Under a small floor robot, a sprung steel ball serves as a castor. This part passes the spring's push to the ball, which rolls in any direction beneath it. Heights are in mm from the top of the resting ball, on its vertical axis.
- Ball: 12 across.
- Socket: bore 12.6 at height 0 and 12.7 at 5, open at 9.7. Two opposite slots, 3.5 wide, reach out to radius 8.8; their floors lie at 3.0.
- Spring: 8 outside, 0.5 wire, 20 free, 0.26 N/mm, upper seat at 14. It must press with about 2 N at rest.
- Travel: 0.5 down, where the part must stop when the robot is lifted, and 3.2 up, to a flat ring at 8.2 with a 9.2 bore.
- Floor dust gets in, and nobody greases it.
- 40,000 a year.

The ball has to slide under this part dry, so I take acetal and touch the ball only with a pip, 3 mm across and 0.5 mm high, on the axis. That keeps the friction's lever short when the ball spins about the upright axis. When it rolls, the friction acts at its full radius of 6 mm wherever the pip is kept on the axis, so there I rely on acetal's low friction against steel.

The body is a cup 12.2 mm across, which leaves about 0.25 mm a side in the socket. The spring sits inside it, on a floor at height 2. It is then 12 mm long and presses with 8 x 0.26 = 2.1 N. The 9.2 mm bore leaves the coils free, and the wall is 1.5 mm.

Two lugs, 3 mm wide, run in the slots. Their undersides lie at 3.5, so they land after 0.5 mm down. The rim lies at 5.0 and meets the upper ring after 3.2 mm. The part is injection moulded, open upward, with the bore formed by a plain core.

The model, in CadQuery:

```python
"""Castor cup. Its pip bears on the ball, at z = 0, and the spring sits in it."""

import math
import cadquery as cq

DRAFT = 0.55
BALL_D = 12
CUP_HIGH = 5
CUP_FLOOR = 2
CUP_BORE = 9.2
CUP_LUG = (3, 1.5)


def lean(height, draft=DRAFT):
    return abs(height) * math.tan(math.radians(draft))


def turned(*points):
    """A body of revolution about z through points (r, z)."""
    return cq.Workplane("XZ").polyline(points).close().revolve(360, (0, 0, 0), (0, 1, 0))


def pilot(d, mouth, end, chamfer=0.3, draft=DRAFT):
    """A cored hole, d across behind the lead-in at its mouth."""
    way = math.copysign(chamfer, end - mouth)
    return turned((0, mouth), (d / 2 + chamfer, mouth), (d / 2, mouth + way), (d / 2 - lean(end - mouth, draft), end), (0, end))


SOCKET_R = BALL_D / 2 + 0.25
CUP_LUG_R = SOCKET_R + 1.8
CUP_R = SOCKET_R - 0.15

cup = turned(
    (0, 0),
    (1.5 - lean(0.5, 5), 0),
    (1.5, 0.5),
    (CUP_R - lean(CUP_HIGH - 0.5), 0.5),
    (CUP_R, CUP_HIGH),
    (0, CUP_HIGH),
)

# Both lugs are one bar across the cup, parted by the bore
lugs = (
    cq.Workplane(cq.Plane(origin=(0, 0, CUP_HIGH), xDir=(1, 0, 0), normal=(0, 0, -1)))
    .rect(2 * CUP_LUG_R, CUP_LUG[0])
    .extrude(CUP_LUG[1], taper=DRAFT)
)

result = cup.union(lugs).cut(pilot(CUP_BORE, CUP_HIGH, CUP_FLOOR))
```
